Fuses and motor driver sit in a bay between the robot's base and its cabinet. This cover closes the rear of the bay, and a dealer must get it off without lifting the cabinet.

Datum: floor, under the middle of the drive axle; y to the rear, z up.

- The bay's front cover ends at y 134.75 at z 245; this edge leans 1° to the rear as it rises. Its wall is 3 mm, with countersunk M3 holes on both sides at y 123, z 212 and 270.
- Its outside, which this part continues: at z 202 it is 499 mm wide at y 0, with sides of radius 507, and the rearmost point is y 261, with an end radius of 282 and corners of 157, all tangent. It leans in 3 mm up to z 282, and 3 more up to z 289.
- Steel deck above: underside z 289, rear edge y 254.
- Electronics tray: top z 205, rear edge y 256.5.
- A docking camera looks back at x 0, z 251, through a bonded pane of 55.8 x 21.8 mm.

Indoor use, flame class V-0, 2,000 a year.

Since the cabinet stays put, the cover has to leave to the rear. It is one U-shaped shell with 3 mm walls, moulded upright in V0 PC-ABS, with a slide for the camera's window.

At each end a tongue reaches about 20 mm forward behind the front cover's wall. It is 3.9 mm thick and holds two M3 inserts, so four screws from outside free the part. The plan narrows toward the rear, so each tongue has to spring in by about 8 mm as it comes out; the open U allows that.

The tongues start at z 206, 1 mm above the tray, and end at z 278, well under the deck. At the top a narrow lip turns in under the deck's edge and closes the bay, but isn't screwed to it. The window is 56 x 22 mm, which leaves 0.1 mm round the pane for glue.

The part in CadQuery (millimetres):

```python
"""Waist rear. The hatch of the electronics: with its four screws out, it springs off to the rear."""

from math import acos, atan2, cos, dist, radians, sin, sqrt, tan
import cadquery as cq

WALL = 3
DRAFT = tan(radians(1))
SEAM = 0.5
BOND = 0.1  # glue line
INSERT = (4, 4)
BASE = (262.5, 520, (276, 430, 185), (274, 295, 170))
WAIST_Z = 202
WAIST_ROWS = [(WAIST_Z, 13), (282, 16), (289, 19)]
WAIST_LEAN = (WAIST_ROWS[1][1] - WAIST_ROWS[0][1]) / (WAIST_ROWS[1][0] - WAIST_Z)
WAIST_SEAM_Y, WAIST_LIP, WAIST_TONGUE_TOP = 135, 25, 278
REAR_WINDOW, REAR_WINDOW_Z = (56, 22), 251
DECK_Z = 289
TRAY_Z = 203
TRAY_T = 2
TRAY_TOP = TRAY_Z + TRAY_T


def oval(inset, z):
    """A plan of tangent arcs."""
    half_width, side_r, front, rear = BASE
    ends = []
    for s, (length, end_r, corner_r) in ((1, rear), (-1, front)):
        x, y = corner_centre(length, end_r, corner_r)
        first, last = atan2(y, x - half_width + side_r), atan2(y - length + end_r, x)
        r = corner_r - inset
        corner = [(x + cos(t) * r, y + sin(t) * r) for t in (first, (first + last) / 2, last)]
        points = [*corner, (0, length - inset), *((-u, v) for u, v in corner[::-1])]
        ends.append([(s * u, s * v) for u, v in points])
    back, fore = ends
    return (
        cq.Workplane("XY", origin=(0, 0, z))
        .moveTo(*fore[6])
        .threePointArc((half_width - inset, 0), back[0])
        .threePointArc(back[1], back[2])
        .threePointArc(back[3], back[4])
        .threePointArc(back[5], back[6])
        .threePointArc((inset - half_width, 0), fore[0])
        .threePointArc(fore[1], fore[2])
        .threePointArc(fore[3], fore[4])
        .threePointArc(fore[5], fore[6])
        .close()
    )


def corner_centre(length, end_r, corner_r):
    """The centre of the arc between an end of the plan and its right side."""
    half_width, side_r = BASE[:2]
    return meet((0, length - end_r), end_r - corner_r, (half_width - side_r, 0), side_r - corner_r)


def meet(a, ra, b, rb):
    """The point ra from a and rb from b, right of the line from a to b."""
    span = dist(a, b)
    turn = atan2(b[1] - a[1], b[0] - a[0]) - acos((ra ** 2 + span ** 2 - rb ** 2) / (2 * ra * span))
    return a[0] + ra * cos(turn), a[1] + ra * sin(turn)


def body(rows, depth=0):
    """A solid through rows (height, inset) of the plan; depth moves every wall inward."""
    wires = [oval(inset + depth, z).val() for z, inset in rows]
    return cq.Workplane(obj=cq.Solid.makeLoft(wires, True))


def under(depth, below=10):
    """Rows of the room in a cover that is shut above and open below."""
    (z0, i0), (z1, i1), (z2, i2) = WAIST_ROWS
    return [
        (z0 - below, i0 - below * WAIST_LEAN + depth),
        (z1 - depth * 0.4, i1 + depth),
        (z2 - depth, i2 + depth * 0.4),
    ]


def wall_inset(z):
    return WAIST_ROWS[0][1] + (z - WAIST_Z) * WAIST_LEAN


def waist_band(depth, top):
    return body([(z, wall_inset(z)) for z in (TRAY_TOP + 1, top)], depth)


waist = (
    body(WAIST_ROWS)
    .cut(body(under(WALL)))
    .cut(oval(WAIST_LIP, DECK_Z - 5).extrude(6))
)

# tongues
tongues = (
    cq.Workplane("YZ")
    .polyline([(114, TRAY_TOP + 1), (138, TRAY_TOP + 1), (140, DECK_Z), (116, DECK_Z)])
    .close()
    .extrude(300, both=True)
)
waist = waist.union(body(under(1.5)).cut(waist_band(WALL + 4, DECK_Z)).intersect(tongues))

# all that lies ahead of the seam, except the tongues
kept = waist_band(WALL + BOND, WAIST_TONGUE_TOP).intersect(
    cq.Workplane("XY", origin=(0, 150, 245)).box(600, 100, 110)
)
ahead = (
    cq.Workplane(cq.Plane((0, WAIST_SEAM_Y + SEAM / 2, 245), (1, 0, 0), (0, -1, DRAFT)))
    .rect(3000, 3000)
    .extrude(1500)
)
waist = waist.cut(ahead.cut(kept))

# rear window
waist = waist.cut(
    cq.Workplane("XZ", origin=(0, 200, REAR_WINDOW_Z)).slot2D(*REAR_WINDOW).extrude(-100)
)

# insert holes, square to the leaning wall
corner_x, corner_y = corner_centre(*BASE[3])
for z in (212, 270):
    r = BASE[3][2] - wall_inset(z)
    dy = 123 - corner_y
    dx = sqrt(r ** 2 - dy ** 2)
    for side in (1, -1):
        place = cq.Plane((side * (corner_x + dx), 123, z), normal=(side * dx / r, dy / r, WAIST_LEAN))
        waist = waist.cut(
            cq.Workplane(place)
            .workplane(offset=0.6 - WALL)
            .circle(INSERT[0] / 2)
            .extrude(-(INSERT[1] + 1 + 2 * 0.6))
        )

result = waist
```
